This part holds down the battery of a cleaning robot and carries its water pump and valve. Positions are from the middle of the battery's top: across, then rearward.

- Battery: 168 × 260 mm, 295 mm high, 19.5 kg, standing on a rubber mat.
- Four upright M6 rods at (±68, ±142).
- Keep clear: terminals at (±58, −96) with a 22 mm square fuse on one, and a 14 mm plug at (−70, −40).
- Pump: foot holes 56 × 60 mm apart, centred at (0, 15). Valve: two holes at (0, 96) and (0, 144). Both take M4.
- A tank stands 92 mm to each side of the middle. A fan hangs 21 mm above the battery's front half.
- The hardest stop slows the robot at 6.3 m/s².
- Spilled water is possible.
- Quantity: 200 a year.

In the hardest stop the battery pushes with 19.5 × 6.3 = 123 N. Friction of 0.5 on the mat holds only 96 N, so the clamp must add at least 55 N of downward force. I allow 100 N a rod.

A flat plate is enough. It is laser-cut from 3.04 mm aluminium 5052-H32, which needs no coating here. Two end bars, 160 mm wide, reach the rods, which stand 12 mm outside the battery. The bending stress at the battery's edge is 200 × 12 / (160 × 3.04² / 6) = 10 MPa.

Between the bars the plate narrows to 72 mm at the terminals, which leaves 11 mm to the fuse. The battery can only push up, so the same bending runs on through this neck, and makes the highest stress there: 200 × 12 / (72 × 3.04² / 6) = 22 MPa. The alloy yields at 160 MPa or more. Farther back it is 88 mm wide for the pump. Six 4 mm holes take pressed-in studs, so pump and valve come off from above with nuts alone. The plate's 3 mm leaves 18 mm under the fan.

The model, in FreeCAD:

```python
"""Battery clamp. The middle of the battery's top is at (0, 170, 0); y runs rearward."""

import math

import FreeCAD as App
import Part
from FreeCAD import Vector


T30 = 3.04


def rounds(d, spots):
    """Cutters for round holes through the plate."""
    return [Part.makeCylinder(d / 2, T30 + 2, Vector(x, y, -1)) for x, y in spots]


def grid(x, y, at=(0, 0)):
    return [(at[0] + a * x / 2, at[1] + b * y / 2) for a in (1, -1) for b in (1, -1)]


def both(half):
    """An outline from its +x half."""
    return [*half, *((-x, y) for x, y in reversed(half))]


def rounded_outline(points, radius):
    """A face from a polygon with rounded corners."""
    corners = [Vector(x, y, 0) for x, y in points]
    arcs = []
    for i, p in enumerate(corners):
        u = (corners[i - 1] - p).normalize()
        v = (corners[(i + 1) % len(corners)] - p).normalize()
        half_angle = u.getAngle(v) / 2
        setback = radius / math.tan(half_angle)
        middle = p + (u + v).normalize() * (radius / math.sin(half_angle) - radius)
        arcs.append((p + u * setback, middle, p + v * setback))
    edges = []
    for i, (start, middle, end) in enumerate(arcs):
        edges.append(Part.LineSegment(arcs[i - 1][2], start).toShape())
        edges.append(Part.Arc(start, middle, end).toShape())
    return Part.Face(Part.Wire(edges))


TIE_RODS = [(s * 68, y) for s in (1, -1) for y in (28, 312)]
PUMP_Y, VALVE_Y, PUMP_HOLES, VALVE_HOLES = 185, 290, grid(56, 60), [(0, 24), (0, -24)]

outline = rounded_outline(both([(80, 17), (80, 48), (36, 48), (36, 104), (44, 112), (44, 292), (80, 292), (80, 323)]), 5)
clamp = outline.extrude(Vector(0, 0, T30))
holes = rounds(6.6, TIE_RODS)
holes += rounds(4, [(x, PUMP_Y + y) for x, y in PUMP_HOLES] + [(x, VALVE_Y + y) for x, y in VALVE_HOLES])
clamp = clamp.cut(holes)

result = clamp
Part.show(result)
```
